Four pivots in a robot's arm linkage each let a printed plastic link swing on an M3 screw while the nut stays fully tight. The link is 4 mm thick, though it can print 0.2 mm over, and has a reamed 5 mm eye. On one side of it lies a fixed plastic part; on the other, a 7.5 mm metal collar on the screw or nut. A jam can load a pivot with about 50 N. Swings are slow, below 90° and unlubricated. The yearly need is 400 pieces.

If the nut pressed on the link, the pivot would lock. The bush takes the clamping force instead, so it must be metal and slightly longer than the link is thick. Brass C360 turns quickly from bar and runs dry against plastic.

The barrel is 4.3 mm long, so a 4 mm link has 0.3 mm of float, and one that prints 0.2 mm over still turns. Its diameter is 4.95 mm in the 5 mm eye. A 50 N jam presses the eye with 50/(4.95 × 4) = 2.5 MPa, which plastic bears at this slow swing.

A flange 12 mm across and 1 mm thick spreads the nut's force over the fixed plastic part, and its other face guides the link sideways. On the far side the 7.5 mm collar closes the pivot, so no second flange is needed.

The bore is 3.2 mm for the M3 screw, and a 0.3 mm chamfer leads the barrel into the eye.

CAD program (build123d, mm):

```python
"""Pivot bush."""

from build123d import *

LEAD_IN = 0.3
PIVOT_HOLE, PIVOT_PLAY, END_FLOAT = 5, 0.05, 0.3  # a reamed eye on its bush; the link floats between the flange and the metal collar
BUSH_D, BUSH_BORE, BUSH_FLANGE_D, BUSH_FLANGE_T = PIVOT_HOLE - PIVOT_PLAY, 3.2, 12, 1  # the flange is the link's thrust face
LINK_T = 4
BUSH_L = LINK_T + END_FLOAT
UP = (Align.CENTER, Align.CENTER, Align.MIN)

with BuildPart() as bush:
    Cylinder(BUSH_FLANGE_D / 2, BUSH_FLANGE_T, align=UP)
    Cylinder(BUSH_D / 2, BUSH_FLANGE_T + BUSH_L, align=UP)
    chamfer(bush.faces().sort_by(Axis.Z)[-1].edges(), LEAD_IN)
    Hole(BUSH_BORE / 2)

result = bush.part
```
